On a robot forearm's right side lie plugs, moving motor leads, and one prong of the wrist's fork. One cover should hide them all.

From the elbow axis and the flat right face, x to the rear, y to the wrist:
- The edge is a 48 mm radius round the elbow and 36.5 mm round the wrist at y = 160, joined by tangents.
- The prong starts at y = 105. It lies 3.5 mm inside that edge, and reaches 17.5 mm below the face. M3 threads are at (±30, 112).
- Cables come out through a window in the face, x from -31 to 31 and y from 61 to 98, and stand 9 mm above the face. The folded upper arm passes at 17 mm. Below y = 58 the face must stay clear, as the upper arm turns 2 mm above it there.
- A 10 x 33 mm air connector comes through at (24, 80).
- A spare 30 x 10 mm opening, along y, is at (-29, 87). A bought blanking grommet for a 2 mm wall shuts it.
- A 2.4 mm lead with a plug leaves at the rear rim, from a tie at (33, 101.5).

800 a year; indoors, IP30.

The cover needs two depths. It begins at y = 58, clear of the upper arm and just short of the cables' window. Up to y = 105 its rim sits on the forearm's face. Beyond that its skirt drops 17.5 mm further and wraps the prong, which lies just inside the 2 mm wall.

It is moulded in ABS. The top is 15 mm above the face, so the cables have 4 mm over them and the folded arm clears by 2 mm. Walls lean by 2° for the mould, and the edge is rounded by 5 mm.

The air connector has a window of about 11 x 34 mm, at least 0.5 mm larger all round. The sensor lead leaves by a notch about 6 mm wide, open to the rim. The cover can therefore be lifted off without pulling the plug through a hole. The gap round the lead is wider than IP30 allows, and must be plugged. The spare opening is moulded in too.

Two screws sit in wells whose floors rest on the prong, so they do not bend the shell.

The model, in build123d:

```python
"""Forearm cable cover. z counts outward from the middle of the forearm, whose right face is at z = 41."""

from functools import cache
from math import atan2, cos, hypot, radians, sin, sqrt, tan
from typing import NamedTuple
from build123d import *

def paired(*spots):
    return [(side * u, v) for u, v in spots for side in (1, -1)]


FOREARM = 160
CLEAR = {2: 2.4, 2.5: 2.9, 3: 3.4, 4: 4.5, 5: 5.5, 6: 6.6, 8: 9}
MOULD_DRAFT = 2
BARREL_HALF = 41
ELBOW_R, FORK_R, FORK_ROOT, FORK_IN, FORE_COVER_OUT, FORE_COVER_LOW = 48, 36.5, 105, 23.5, 56, 58
FORE_OUTLINE = [(0, 0, ELBOW_R), (0, FOREARM, FORK_R)]
FORE_WALL, FORE_EDGE, FORE_COVER_SCREWS = 2, 5, paired((30, 112))
AIR_OUTLET, SPARE_SLOT, SPARE_SLOT_SIZE = (24, 80), (-29, 87), (30, 10)
HAND_TIE, LEAD_NOTCH = (33, 101.5), (99, 50.5)  # the hand's lead is tied just inside an open notch in the cover's rear rim


def spans(circles):
    """The tangents from each circle (u, v, radius) to the next, anticlockwise; a negative radius is a hollow."""
    lines = []
    for (u0, v0, r0), (u1, v1, r1) in zip(circles, circles[1:] + circles[:1]):
        length = sqrt(max(round(hypot(u1 - u0, v1 - v0) ** 2 - (r0 - r1) ** 2, 6), 0))
        out = atan2(v1 - v0, u1 - u0) - atan2(length, r0 - r1)
        lines.append((Vector(u0 + r0 * cos(out), v0 + r0 * sin(out)), Vector(u1 + r1 * cos(out), v1 + r1 * sin(out)), Vector(-sin(out), cos(out))))
    return lines


def wrapped(circles, inset=0):
    """The outline that a band takes round circles."""
    lines = spans([(u, v, r - inset) for u, v, r in circles])
    with BuildSketch() as outline:
        with BuildLine():
            for (start, end, way), (onward, _, _) in zip(lines, lines[1:] + lines[:1]):
                if (end - start).length > 0.01:
                    Line(start, end)
                if (onward - end).length > 0.01:
                    TangentArc(end, onward, tangent=way)
        make_face()
    return outline.sketch


def window(u0, u1, v0, v1, corner=0):
    with BuildSketch() as outline:
        with Locations(((u0 + u1) / 2, (v0 + v1) / 2)):
            Rectangle(u1 - u0, v1 - v0)
        if corner:
            fillet(outline.vertices(), corner)
    return outline.sketch


def disc(d, u=0, v=0):
    with BuildSketch() as outline:
        with Locations((u, v)):
            Circle(d / 2)
    return outline.sketch


def upright(outline, z0, z1, draft=0):
    """An x-y outline, drawn from z0 to z1."""
    with BuildPart() as prism:
        with BuildSketch(Plane.XY.offset(z0)):
            add(outline)
        extrude(amount=z1 - z0, taper=draft)
    return prism.part


def across(outline, x0, x1, draft=(0, 0)):
    """A y-z outline, drawn from x0 to x1. Each end may lean in from the parting at y = 0."""
    with BuildPart() as prism:
        with BuildSketch(Plane.YZ.offset(x0)):
            add(outline)
        extrude(amount=x1 - x0)
        if any(draft):
            left, right = (100 * tan(radians(angle)) for angle in draft)
            with BuildSketch():
                Polygon((x0, 0), (x0 + left, -100), (x1 - right, -100), (x1, 0), (x1 - right, 100), (x0 + left, 100), align=None)
            extrude(amount=500, both=True, mode=Mode.INTERSECT)
    return prism.part


def turned(profile):
    """A solid of revolution about z, from (diameter, z) corners; a third size rounds the corner."""
    with BuildPart() as piece:
        with BuildSketch(Plane.XZ) as section:
            with BuildLine():
                Polyline([(d / 2, z) for d, z, *_ in profile], close=True)
            make_face()
            for d, z, *radius in profile:
                if radius:
                    fillet(section.vertices().sort_by_distance((d / 2, z))[0], *radius)
        revolve(axis=Axis.Z)
    return piece.part


def fore_outline(low, top, inset=0):
    with BuildSketch() as outline:
        add(wrapped(FORE_OUTLINE, inset))
        add(window(-60, 60, low, top), mode=Mode.INTERSECT)
    return outline.sketch


def wells(spots, seat, top, wall=0):
    """The wells that screws sit in; with a wall, the bosses round them."""
    d = 6.6 + 2 * wall
    well = turned([(0, seat - wall), (d, seat - wall), (d + 2 * (top - seat + wall) * tan(radians(1)), top), (0, top)])
    return [Pos(u, v) * well for u, v in spots]


@cache
def fore_cover_skin(rim, wall=0):
    grow = (BARREL_HALF - rim) * tan(radians(MOULD_DRAFT)) / 2
    with BuildSketch() as outline:
        add(fore_outline(FORE_COVER_LOW + wall - grow, 250, wall - grow))
        fillet(outline.vertices().group_by(Axis.Y)[0], FORE_EDGE + 2 - wall)
    with BuildPart() as skin:
        add(upright(outline.sketch, rim, FORE_COVER_OUT - wall, MOULD_DRAFT))
        fillet(skin.edges().group_by(Axis.Z)[-1], FORE_EDGE - wall)
    return skin.part


def spare_slot(grow=0):
    with BuildSketch() as slot:
        with Locations(SPARE_SLOT):
            SlotOverall(*(size + 2 * grow for size in SPARE_SLOT_SIZE), rotation=90)
    return slot.sketch


def cable_cover_openings():
    """The step that sits on the forearm, the notch of the hand's lead, the window of the air outlet, and the spare slot."""
    low, top = LEAD_NOTCH
    with BuildSketch() as step:
        Polygon((0, 20), (FORK_ROOT + 1.5, 20), (FORK_ROOT + 0.2, BARREL_HALF), (0, BARREL_HALF), align=None)
    with BuildSketch() as notch:
        Polygon((low - 0.6, BARREL_HALF), (FORK_ROOT + 0.2, BARREL_HALF), (FORK_ROOT - 1, top), (low, top), align=None)
        fillet(notch.vertices().group_by(Axis.Y)[-1], 2)
    inside = FORE_COVER_OUT - FORE_WALL - 1
    return [across(step.sketch, -90, 90) + across(notch.sketch, HAND_TIE[0], 90), upright(centred(AIR_BLOCK[0] + 1.4, AIR_BLOCK[1] + 1.4, 2, AIR_OUTLET), inside, 60, 3), upright(spare_slot(), inside, 60, 1)]


class Cover(NamedTuple):
    outside: Part
    inside: Part
    wall: float
    screws: list
    seat: float  # the face that the screw bosses stand on
    openings: list


def cable_cover():
    return Cover(fore_cover_skin(FORK_IN), fore_cover_skin(FORK_IN, FORE_WALL), FORE_WALL, FORE_COVER_SCREWS, BARREL_HALF, cable_cover_openings())


def cover_room(cover):
    with BuildPart() as room:
        add(cover.inside)
        add(wells(cover.screws, cover.seat + cover.wall, 100, cover.wall), mode=Mode.SUBTRACT)
    return room.part


def cover_screw_holes(cover):
    return [upright(disc(CLEAR[3] + 0.4, u, v), cover.seat, cover.seat + cover.wall) for u, v in cover.screws]


def centred(width, height, corner, at=(0, 0)):
    return window(at[0] - width / 2, at[0] + width / 2, at[1] - height / 2, at[1] + height / 2, corner)


AIR_BLOCK = (10, 33, 2)
cover = cable_cover()

with BuildPart() as shell:
    add(cover.outside)
    add(cover_room(cover), mode=Mode.SUBTRACT)
    add(wells(cover.screws, cover.seat + cover.wall, 100), mode=Mode.SUBTRACT)
    add(cover_screw_holes(cover) + cover.openings, mode=Mode.SUBTRACT)

result = shell.part
```
